Please design the rear half of a toy robot's head. It houses the sound parts, and children will lift the whole robot by it (3.1 N).

From the head's middle, y up, z back from the joint with the front half:
- Front half: its rim has a 26.3 mm radius above y 0, then a 50 mm arc down to y −23.2. Bosses of 4.6 mm at (±19.6, −9.5) stand 1.2 mm past the joint; 2.3 × 8 mm tapping screws enter them from behind.
- Loudspeaker: 28 mm across, 5 deep, facing back, rim at z 17.5, centre (0, −2), glued.
- Sound board: 18 × 14 mm, one 2.3 × 6 mm screw at (0, 17), seat at z 10.
- Ears: square pegs, 3.1 mm, along x at y −5.5, z 0, corners in the joint plane. Their 10 mm discs need flat seats at x ±26.3.
- Torso: roof from y −23.5 to −25, with a notch 16.3 wide and 5.6 deep. The head must not turn in it. Wires pass down through it.

Yearly need: 30,000.

The head is fixed, so its neck is square-sided: 16 mm wide and 5.5 mm deep in this half. A flange 1.8 mm wider sits 0.3 mm under the torso's roof and carries the robot when it is lifted by the head. The neck is hollow for the wires.

The shell is ABS, injection moulded with 1.5 mm walls and drawn straight back. The ears' square holes stand on their corners, so each half needs only an open V and no slide.

The loudspeaker's rim lies in a ring with a 28.2 mm pocket, 1.6 mm deep, which centres it while the glue sets. Behind it are 19 holes of 2.2 mm on a 4 mm pitch.

The two joint screws sit in 5.2 mm wells, so 8 mm screws are long enough although the shell is 26 mm deep. Shallow sockets at the joint take the front's bosses and line up the halves. Each well is tied to the wall by a rib. One more boss carries the sound board.

The model, in FreeCAD:

```python
"""Head back."""

import math
import FreeCAD as App
import Part
from FreeCAD import Vector

WALL = 1.5
DRAFT = 1.0
PIN_DRAFT = 0.6  # bosses, ribs and bores
SHUT_DRAFT = 3  # edges of openings, where steel shuts on steel
PILOT_D = 1.9
CLEAR_D = 2.6
BOSS_D = 4.6
WELL_D = 5.2
RIB = 1.1
SPIGOT_H = 1.2  # the front bosses enter sockets in the back
NECK_W, NECK_DEEP, NECK_FLANGE = 16, 5.5, 1.8
HEAD_R, JAW_R, HEAD_UNDER, NECK_GAP = 26.3, 50, 23.2, 0.3
CROWN_X, CROWN_END_Y = 17.8, 3  # two lines run from the face over the head
HEAD_SCREWS = [(-19.6, -9.5), (19.6, -9.5)]
EAR_Y = -5.5
EAR_SEAT = 26.3
EAR_D = 10
EAR_PEG = 2.2
SPEAKER_D = 28
SPEAKER_Y, SPEAKER_Z, GRILLE_D, GRILLE_PITCH = -2, 17.5, 2.2, 4
MODULE_SCREW = (0, 17)
MODULE_Z = 10


def polar(length, angle, start=(0, 0)):
    return start[0] + length * math.cos(math.radians(angle)), start[1] + length * math.sin(math.radians(angle))


def slope(angle):
    return math.tan(math.radians(angle))


def pad(x0, x1, y0, y1, z0, z1, draft=DRAFT):
    """A drafted block from a rectangle at z0 up to z1; it narrows on the way, or widens if the draft is negative."""
    (x0, x1), (y0, y1) = sorted((x0, x1)), sorted((y0, y1))
    d = (z1 - z0) * slope(draft)
    # a wedge tapers along y, so it is stood up afterwards
    wedge = Part.makeWedge(x0, z0, -y1, -y1 + d, x0 + d, x1, z1, -y0, -y0 - d, x1 - d)
    wedge.rotate(Vector(0, 0, 0), Vector(1, 0, 0), 90)
    return wedge


def pin(at, d, z0, z1, draft=PIN_DRAFT):
    """A round boss or hole, d across at z0; it narrows toward z1, or widens if the draft is negative."""
    base, way, length = Vector(at[0], at[1], z0), Vector(0, 0, z1 - z0), abs(z1 - z0)
    if draft:
        return Part.makeCone(d / 2, d / 2 - length * slope(draft), length, base, way)
    return Part.makeCylinder(d / 2, length, base, way)


def lead_in(at, d, z, way, size=0.3):
    """The chamfer at the mouth z of a hole that runs toward way."""
    return pin(at, d + 2 * size + 0.2, z - 0.1 * way, z + (size + 0.1) * way, 45)


def bore(at, d, z0, z1, size=0.3):
    """A drafted hole, d across at its chamfered mouth z0."""
    way = math.copysign(1, z1 - z0)
    return pin(at, d, z0 - 0.1 * way, z1).fuse(lead_in(at, d, z0, way, size))


def pilots(places, z0, z1):
    """The holes that tapping screws cut their threads in, open at z0."""
    return [bore(at, PILOT_D, z0, z1, 0.25) for at in places]


def half_space(origin, normal):
    """A large block on the side of a plane that its normal points to."""
    block = Part.makeBox(200, 200, 100, Vector(-100, -100, 0))
    block.Placement = App.Placement(origin, App.Rotation(Vector(0, 0, 1), normal))
    return block


def screw_sockets(places):
    """In a back half: the socket for the front half's boss, and the screw's hole."""
    return [pin(at, BOSS_D + 0.2, SPIGOT_H, -1, -5).fuse(pin(at, CLEAR_D, 0, 5, 0)) for at in places]


def skull(inset):
    r, jaw = HEAD_R - inset, JAW_R - inset
    jaw_centre = (HEAD_R - JAW_R, 0)

    def point(p):
        return Vector(0, p[1], -p[0])

    top, side = point((0, r)), point((r, 0))
    chin = point(polar(jaw, -35, jaw_centre))
    bottom = Vector(0, chin.y, 0)
    profile = Part.Wire([
        Part.Arc(top, point(polar(r, 45)), side).toShape(),
        Part.Arc(side, point(polar(jaw, -17.5, jaw_centre)), chin).toShape(),
        Part.LineSegment(chin, bottom).toShape(),
        Part.LineSegment(bottom, top).toShape(),
    ])
    form = Part.Face(profile).revolve(Vector(0, 0, 0), Vector(0, 1, 0), 360)
    return form.common(half_space(Vector(0, inset - HEAD_UNDER, 0), Vector(0, 1, -slope(DRAFT))))


def neck():
    """Half of the rectangular neck, with the flange that the torso traps."""
    under = -HEAD_UNDER - NECK_GAP - WALL - 0.3
    stem = pad(-NECK_W / 2, NECK_W / 2, under - 1, -HEAD_UNDER + 1, 0, NECK_DEEP, SHUT_DRAFT)
    flange = pad(-NECK_W / 2 - NECK_FLANGE, NECK_W / 2 + NECK_FLANGE, under - WALL, under, 0, NECK_DEEP + NECK_FLANGE, PIN_DRAFT)
    return stem.fuse(flange).removeSplitter()


def neck_way():
    """The wires' way through the neck."""
    return pad(-NECK_W / 2 + WALL, NECK_W / 2 - WALL, -HEAD_UNDER - 6, -HEAD_UNDER + 2.5, 0, NECK_DEEP - WALL, SHUT_DRAFT)


def ear_notch():
    """The square holes for the ears' pegs, half in each shell."""
    r, x = EAR_PEG + 0.05, -2 * HEAD_R
    square = Part.makePolygon([
        Vector(x, EAR_Y + r, 0),
        Vector(x, EAR_Y, r),
        Vector(x, EAR_Y - r, 0),
        Vector(x, EAR_Y, -r),
        Vector(x, EAR_Y + r, 0),
    ])
    return Part.Face(square).extrude(Vector(4 * HEAD_R, 0, 0))


def head_half():
    """The shell with its neck, crown lines and ear seats."""
    line_r, line_out = 0.9, HEAD_R + 0.9 - 0.25
    line_x = CROWN_X * line_out / HEAD_R
    front = Part.makeBox(180, 220, 90, Vector(-90, -110, -90))
    half = skull(0).cut(front)
    for way in (-1, 1):
        ring = Part.makeTorus(math.sqrt(line_out**2 - line_x**2), line_r, Vector(way * line_x, 0, 0), Vector(1, 0, 0))
        half = half.cut(ring.common(half_space(Vector(0, CROWN_END_Y, 0), Vector(0, 1, slope(DRAFT)))))
        seat = Part.makeCone(EAR_D / 2 + 1, EAR_D / 2 + 0.2, 3)
        seat.Placement = App.Placement(
            Vector(way * (EAR_SEAT - 3), EAR_Y, 0),
            App.Rotation(Vector(0, 0, -1), Vector(0, way, 0), Vector(way, 0, 0)),
        )
        seat = seat.common(half_space(Vector(way * EAR_SEAT, 0, 0), Vector(-way, 0, -slope(DRAFT))))
        half = half.fuse(seat).removeSplitter()
    half = half.cut(front)
    half = half.fuse(neck()).removeSplitter()
    half = half.cut(skull(WALL))
    half = half.cut(neck_way())
    return half.cut(ear_notch()).removeSplitter()


def head_bosses(d, z):
    """The screw bosses, each tied to the wall by a rib."""
    parts = []
    for x, y in HEAD_SCREWS:
        parts.append(pin((x, y), d, z, 25, -PIN_DRAFT))
        parts.append(pad(x, x + math.copysign(8, x), y - RIB / 2, y + RIB / 2, 0.5, 25, -PIN_DRAFT))
    return parts[0].multiFuse(parts[1:]).common(skull(WALL / 2))


def head_wells(inset):
    return [pin(at, WELL_D + 2 * inset, SPIGOT_H + WALL - inset, 28, -PIN_DRAFT) for at in HEAD_SCREWS]


def make_head_back():
    centre = (0, SPEAKER_Y)
    inside = pin(centre, SPEAKER_D + 2.6, SPEAKER_Z - 1.6, HEAD_R, -DRAFT)  # the speaker's ring
    inside = inside.cut(pin(centre, SPEAKER_D + 0.2, SPEAKER_Z, SPEAKER_Z - 2, -5))
    inside = inside.cut(pin(centre, SPEAKER_D - 1.8, SPEAKER_Z, HEAD_R + 1, DRAFT))
    inside = inside.fuse(pin(MODULE_SCREW, BOSS_D, MODULE_Z, HEAD_R, -DRAFT))
    inside = inside.common(skull(WALL / 2))

    shell = head_half()
    shell = shell.fuse(head_bosses(WELL_D + 2.4, 0)).removeSplitter()
    shell = shell.fuse(inside).removeSplitter()
    for hole in [*head_wells(0), *screw_sockets(HEAD_SCREWS), *pilots([MODULE_SCREW], MODULE_Z, MODULE_Z + 7)]:
        shell = shell.cut(hole)
    grille = [centre, *[polar(ring * GRILLE_PITCH, k * 60 / ring, centre) for ring in (1, 2) for k in range(6 * ring)]]
    for at in grille:
        shell = shell.cut(pin(at, GRILLE_D, SPEAKER_Z + 2, HEAD_R + 1, 0))
    return shell.removeSplitter()


result = make_head_back()
Part.show(result)
```
